- Holds one edge of a curved sheet door off the side wall of a steel machine stand.
- Needed: 1,000 a year, four per machine.
- Datum: the wall's flat outer face, and the floor. The wall is steel and runs from 260 to 2,448 mm high.
- Door: 2 mm sheet, about 40 kg on two ribs, from 238 to 2,402 mm high. Its inside is an arc of 7,498 mm radius, furthest from the wall (162 mm) at a height of 1,050 mm.
- Door screws: M5, square to the door, at heights of 330, 1,250 and 2,300 mm. The door comes off for service.
- A door switch sits on the rib's flat side: two M4 screws 128 mm from the wall, at heights of 1,039 and 1,061 mm.
- Indoor, dry.

The rib is a former: its outer edge gives the thin door its curve, so the profile has to be accurate and the rest can be plain. Laser cutting gives that edge directly from S235 plate, which welds to the steel wall.

It runs from 280 to 2,350 mm high, inside the flat part of the wall and past all three screws. Its depth follows from the arc: about 122 mm at the foot, 162 at the widest point and 48 at the top.

The door's M5 screws enter the curved edge, so they set the thickness. At 15 mm, a tapped hole leaves 5 mm of steel on each side, and it is 16 mm deep. Each rib bears only about 200 N of door.

The switch's two M4 holes go right through, so the same rib serves on either side of the stand.

The part in build123d (millimetres):

```python
"""Stand rib. x counts from the machine's middle, so the wall's outer face lies at x = 520; z counts from the floor."""

import math
from build123d import *

def grid(us, vs):
    return [(u, v) for u in us for v in vs]


def both(size):
    return -size, size


FLANK_HALF, FLANK_Z, FLANK_R = 665, 780, 10500  # widest half width, its height, and the flank's radius
FLANK_SHAPE = (FLANK_HALF, FLANK_Z, FLANK_R)
STAND_HALF, STAND_Z, STAND_R = 684, 1050, 7500
SHEET = 2
STAND_SHAPE = (STAND_HALF, STAND_Z, STAND_R)
STAND_SIDE_X = (490, 520)
RIB_THICK = 15
DOOR_SCREW_Z = (330, 1250, 2300)
DOOR_SWITCH_SCREWS = grid([STAND_HALF - 36], (STAND_Z - 11, STAND_Z + 11))
AXES = {"X": Vector(1, 0, 0), "Y": Vector(0, 1, 0), "Z": Vector(0, 0, 1)}
CUT = Mode.SUBTRACT


def across(axis, at):
    """The plane square to an axis. Its two sizes are (y, z), (x, z) or (x, y)."""
    return {"X": Plane.YZ.offset(at), "Y": Plane.XZ.offset(-at), "Z": Plane.XY.offset(at)}[axis]


def outline(*corners):
    """A closed outline. A corner is (u, v) or (u, v, radius); (u, v, "arc") lies on an arc between its neighbours."""
    edges = []
    for before, corner, following in zip(corners[-1:] + corners[:-1], corners, corners[1:] + corners[:1]):
        if corner[-1] == "arc":
            edges.append(Edge.make_three_point_arc(before[:2], corner[:2], following[:2]))
        elif following[-1] != "arc":
            edges.append(Edge.make_line(corner[:2], following[:2]))
    with BuildSketch() as sketch:
        add(Face(Wire(edges)))
        for u, v, radius in (c for c in corners if len(c) == 3 and c[2] not in (0, "arc")):
            fillet(sketch.vertices().sort_by_distance((u, v))[0], radius)
    face = sketch.sketch.face()
    return face if face.normal_at().Z > 0 else -face


def disc(d, u=0, v=0):
    return Face(Wire.make_circle(d / 2, Plane((u, v, 0))))


def slab(axis, start, end, faces, mode=Mode.ADD):
    """Extrudes one sketch or several along an axis."""
    faces = faces if isinstance(faces, list) else [faces]
    return extrude([across(axis, start) * f for f in faces], end - start, dir=AXES[axis], mode=mode)


def holes(axis, start, end, d, spots):
    slab(axis, start, end, [disc(d, *spot) for spot in spots], CUT)


def holes_at(planes, d, depth):
    """Holes square to a curved or slanted face."""
    with Locations(*planes):
        Cylinder(d / 2, 2 * depth, mode=CUT)


def flank(z, half=FLANK_HALF, widest=FLANK_Z, radius=FLANK_R):
    """Half width of a barrelled side at a height."""
    return half - radius + math.sqrt(radius ** 2 - (z - widest) ** 2)


def flank_spots(ys, zs, side=1, shape=FLANK_SHAPE):
    """Screw seats on a barrelled side, looking outward."""
    half, widest, radius = shape
    return [Plane((side * flank(z, *shape), y, z), z_dir=(side * (flank(z, *shape) - half + radius), 0, z - widest))
            for y, z in grid(ys, zs)]


def cover_rib(root, z0, z1, outside, wall, screws):
    """A former whose curved edge carries a side cover."""
    mid, shape = (z0 + z1) / 2, (outside[0] - wall, outside[1], outside[2] - wall)
    with BuildPart() as rib:
        slab("Y", *both(RIB_THICK / 2), outline((root, z0), (flank(z0, *shape), z0), (flank(mid, *shape), mid, "arc"), (flank(z1, *shape), z1), (root, z1)))
        holes_at(flank_spots([0], screws, 1, outside), 5, 16 + wall)
    return rib.part


with BuildPart() as rib:
    add(cover_rib(STAND_SIDE_X[1], 280, 2350, STAND_SHAPE, SHEET, DOOR_SCREW_Z))
    holes("Y", *both(RIB_THICK / 2), 4, DOOR_SWITCH_SCREWS)

result = rib.part
```
